- Closes the grease room of three spur gears on the side of a robot's wrist fork, among weld spatter and knocks.
- Datum: the swing axis, x toward the tool, y across, on the fork's milled face.
- The face is an oval from x = −61 to 168 mm, 122 mm across.
- The room behind it is a round-ended pocket, 200 × 84 mm, centred at x = 58. A fixed screw head inside comes within 0.9 mm of the face.
- Six M6 threads, 14 mm deep: x = −31, y = ±42; x = 62, y = ±52; x = 152, y = ±41.
- Grease must stay in at any attitude of the wrist, and has to be reached for service with this part in place.
- It rides at the far end of the arm, so weight counts.
- 3,000 a year.

Weight at the wrist points to aluminium, and the shape is a plain plate with a soft outline. A sand casting in A356 gives the outline with 2° of draft and a rounded outer edge. The inner face is then milled; the outer one gets only counterbores and spot faces.

The inner face stays flat, because the screw head behind it leaves only 0.9 mm. The plate is 10 mm thick. That sinks the six M6 heads by 5 of their 6 mm, with 5 mm of metal under them, and gives the service plugs 9 mm of thread.

An O-ring of 2 mm cord runs round the pocket in a groove 2.5 mm wide and 1.56 mm deep. The groove's middle line is 205.6 × 89.6 mm. It starts 1.5 mm outside the pocket and passes inside all six screws, so none of their holes needs a seal.

Three M12 × 1.5 plugs open the room, two near the swing axis and one near the tool end.

The model, in CadQuery:

```python
"""Oval cover. Here y runs along the swing axis, x points away from the tool, and z is the brief's y.
The milled inner face lies at y = -115, the outer one at y = -125."""

import math
import cadquery as cq

SQUEEZED = 0.78
CLEAR = {4: 4.5, 5: 5.5, 6: 6.6, 8: 9, 10: 11, 12: 13.5, 16: 17.5, 20: 24}
SINK = {6: 11, 8: 15, 10: 18, 12: 20, 16: 26}  # counterbores


def polygon(workplane, points):
    """A closed outline on a workplane through corners (u, v, radius)."""
    outline = workplane
    for before, (u, v, r), after in zip(points[-1:] + points[:-1], points, points[1:] + points[:1]):
        here = cq.Vector(u, v)
        a, b = ((cq.Vector(*p[:2]) - here).normalized() for p in (before, after))
        half = a.getAngle(b) / 2
        start, end = (here + way * (r / math.tan(half)) for way in (a, b))
        middle = here + (a + b).normalized() * (r / math.sin(half) - r)
        outline = outline.moveTo(start.x, start.y) if outline is workplane else outline.lineTo(start.x, start.y)
        outline = outline.threePointArc((middle.x, middle.y), (end.x, end.y))
    return outline.close()


PLUG = (12, 1.5, 9)  # DIN 908: thread, pitch, length

SPUR_MODULE, SPUR_COUNT = 2, 29
SPUR_RUN = 2 * SPUR_MODULE * SPUR_COUNT  # from the swing axis, where the first gear sits, to the third gear's axis
SLEEVE_FLANGE_D = 82
NEAR_CHEEK = (-115, -64)
OVAL_R = 61
OVAL_END, OVAL_COVER_T = -168, 10
OVAL_BOLTS = [(x, side * z) for x, z in ((31, 42), (-62, 52), (-152, 41)) for side in (-1, 1)]
OVAL_PLUGS = [(-8, -30), (-8, 30), (-140, 0)]
CHEEK_MIDDLE, CHEEK_POCKET = -SPUR_RUN / 2, (SPUR_RUN + SLEEVE_FLANGE_D + 2, SLEEVE_FLANGE_D + 2)  # the room of the spur gears
OVAL_SEAL = (CHEEK_POCKET[0] + 5.6, CHEEK_POCKET[1] + 5.6, 2)  # its O-ring: long, across, cord
SEAL_GROOVE_W = 2.5


def oval(workplane):
    return polygon(workplane, [(OVAL_R, -OVAL_R, OVAL_R - 3), (OVAL_R, OVAL_R, OVAL_R - 3), (OVAL_END + 2, OVAL_R, 38), (OVAL_END, 0, 100), (OVAL_END + 2, -OVAL_R, 38)])


OVAL_FACE = NEAR_CHEEK[0] - OVAL_COVER_T


def oval_cover_casting():
    return (
        oval(cq.Workplane("XZ", origin=(0, NEAR_CHEEK[0] + 2, 0)))
        .extrude(OVAL_COVER_T + 2, taper=2)
        .faces("<Y").edges().fillet(4)
    )


# the milled inner face
milling = cq.Workplane("XZ", origin=(-54, NEAR_CHEEK[0], 0)).rect(236, 128).extrude(-3)

# the O-ring's groove
groove = (
    cq.Workplane("XZ", origin=(CHEEK_MIDDLE, NEAR_CHEEK[0], 0))
    .slot2D(OVAL_SEAL[0] + SEAL_GROOVE_W, OVAL_SEAL[1] + SEAL_GROOVE_W)
    .slot2D(OVAL_SEAL[0] - SEAL_GROOVE_W, OVAL_SEAL[1] - SEAL_GROOVE_W)
    .extrude(SQUEEZED * OVAL_SEAL[2])
)

outer_face = cq.Workplane("XZ", origin=(0, OVAL_FACE, 0))

cover = (
    oval_cover_casting()
    .cut(milling)
    .cut(groove)
    .copyWorkplane(outer_face)
    .pushPoints(OVAL_BOLTS)
    .cboreHole(CLEAR[6], SINK[6], 5)
    .copyWorkplane(outer_face)
    .pushPoints(OVAL_PLUGS)
    .cboreHole(PLUG[0], 19, 1)
)

result = cover
```
